- What it does: covers two push switches and surrounds a lamp on top of a laboratory mixer, and keeps drips off the circuit board below.
- Where it goes: bonded to a flat land, x -229 to -133 and y ±33.5, measured from the middle of the mixer.
- Switches at (-218.5, 25) and (-142.5, -23), under 9.5 mm holes in the housing. Their buttons are 3.5 mm across, stand 0.3 mm above the bonding face and travel 0.25 mm at 1.6 N.
- Lamp: 3 mm round, at (-210, 29.5), standing through the surface.
- Wiped daily with 70% ethanol; 4 to 50 °C.
- Users wear gloves and must feel where to press.
- Quantity: 3,000 a year.

A single polyester film does the work of two caps and a seal. It withstands ethanol, and at 0.254 mm it flexes under a finger.

Each key is a raised disc, 10 mm across at its foot and 0.6 mm high, formed hot over a plate. The button stands 0.3 mm above the bonding face, which leaves 0.3 mm of play, so the film doesn't hold the switch down. Play and switch travel add up to 0.55 mm, just less than the rise, so the key need not be pushed below the film's plane.

The outline is 92 x 66 mm, which leaves a bonded land at least 3 mm wide round both keys. Its corners are rounded by 3 mm so that they don't lift when wiped. The lamp passes through a 3 mm hole. That is a close fit but not a seal, so drips there remain to be tested.

The part in build123d (millimetres):

```python
"""Keypad."""

from build123d import *

FILM = 0.254
KEYPAD_R = 3
KEY_D = 10
KEY_RISE = 0.6
KEYPAD = [(-226.5, 33), (-226.5, -26), (-190, -26), (-176, -33), (-134.5, -33), (-134.5, 33)]
KEYS = [(-218.5, 25), (-142.5, -23)]
LAMP = (-210, 29.5)
LAMP_D = 3
UP = (Align.CENTER, Align.CENTER, Align.MIN)


def keypad_outline():
    with BuildSketch() as outline:
        Polygon(*KEYPAD, align=None)
        fillet(outline.vertices(), KEYPAD_R)
    return outline.sketch


top = KEY_D / 2 - KEY_RISE
with BuildPart() as film:
    extrude(keypad_outline(), FILM)
    with Locations(KEYS):  # embossed keys
        with Locations((0, 0, FILM)):
            Cone(KEY_D / 2, top, KEY_RISE, align=UP)
        Cone(KEY_D / 2, top, KEY_RISE, align=UP, mode=Mode.SUBTRACT)
    with Locations(LAMP):
        Hole(LAMP_D / 2)

result = film.part
```
